- Function: lead power and signal cables through a drone's hollow side beam, without chafing on screw tips.
- Datum: the beam's middle; y toward its inner wall, z up.
- Hollow: z ±30, y -7.5 to 10.5. Screw sleeves cross it from x ±234 outward.
- Screw tips reach in to z 28 from above, z -28 from below and y -6.5 from outside.
- Upper run: two 10 mm power leads, one above the other, and thin leads. Lower run: motor leads of up to 6 mm.
- Thin leads leave through the beam's top and bottom at x 75 on one side of the middle, y 1.5. The same part should suit left and right beams.
- All other leads enter and leave through 25 mm holes in the beam's inner wall, at z 15 for the upper run and z -15 for the lower, all within x ±225. Their grommets reach in to y 9.5.
- Goes in from the beam's end before the sleeves, and is glued in place.
- Damp; vibration. 6,000 a year.

The section is the same all along, so I extrude it in ABS, saw it to 464 mm and drill it. That length ends 2 mm short of the screw sleeves.

Nylon is the wrong choice for a damp beam. PA6 grows there by 1% or more: at least 2.3 mm at each end, which would jam the duct between the sleeves, and 0.6 mm in height, where it has 0.5 mm. ABS hardly takes up water. Warmed by 40 °C, it lengthens by only 0.6 mm at each end more than the beam does.

An upright web at y -6 covers the outer screws with 0.5 mm to spare. Three shelves reach inward from it. The lowest stands on a foot at z -27.5, above the lower screw tips; the top one ends at z 27.2, under the upper ones. The middle shelf splits the room. Above it 22.2 mm remain for the two stacked power leads, which need 20 mm; below it 28.9 mm remain for the rest.

The side toward the beam's inner wall is open, so leads can enter and leave there. All walls are 1.2 mm, which is enough to guide cables and saves weight.

The 7 mm holes for the thin leads are drilled at both x 75 and x -75. One part therefore fits either beam.

CAD program (OpenSCAD, mm):

```openscad
// Cable duct, extruded in ABS: nylon would swell in the damp beam and jam.

$fn = 96;

beam_h = 70;
beam_flange = 5;
lead_hole = [-75, 1.5];
lead_hole_d = 7;

// it carries the leads through a side beam, clear of all screw tips
duct_end = 232;
duct_t = 1.2;
duct_y = [-6, 9];
duct_shelves = [-27.5, 2.6, 26];

flange = beam_h / 2 - beam_flange;
eps = 0.5;

// Three shelves on a web; the lowest stands on a foot.
module duct_section() {
    web = duct_y[0];
    edge = duct_y[1];
    low = duct_shelves[0];

    translate([web, -flange])
        square([duct_t, 2 * flange - 0.5]);
    for (z = duct_shelves)
        translate([web, z])
            square([edge - web, duct_t]);
    translate([edge - duct_t, -flange])
        square([duct_t, low + duct_t + flange]);
}

module duct_holes() {
    for (s = [-1, 1], z = [duct_shelves[0], duct_shelves[2]])
        translate([s * lead_hole[0], lead_hole[1], z - eps])
            cylinder(d = lead_hole_d, h = duct_t + 2 * eps);
}

module duct() {
    difference() {
        rotate([90, 0, 90])
            linear_extrude(2 * duct_end, center = true)
                duct_section();
        duct_holes();
    }
}

duct();
```
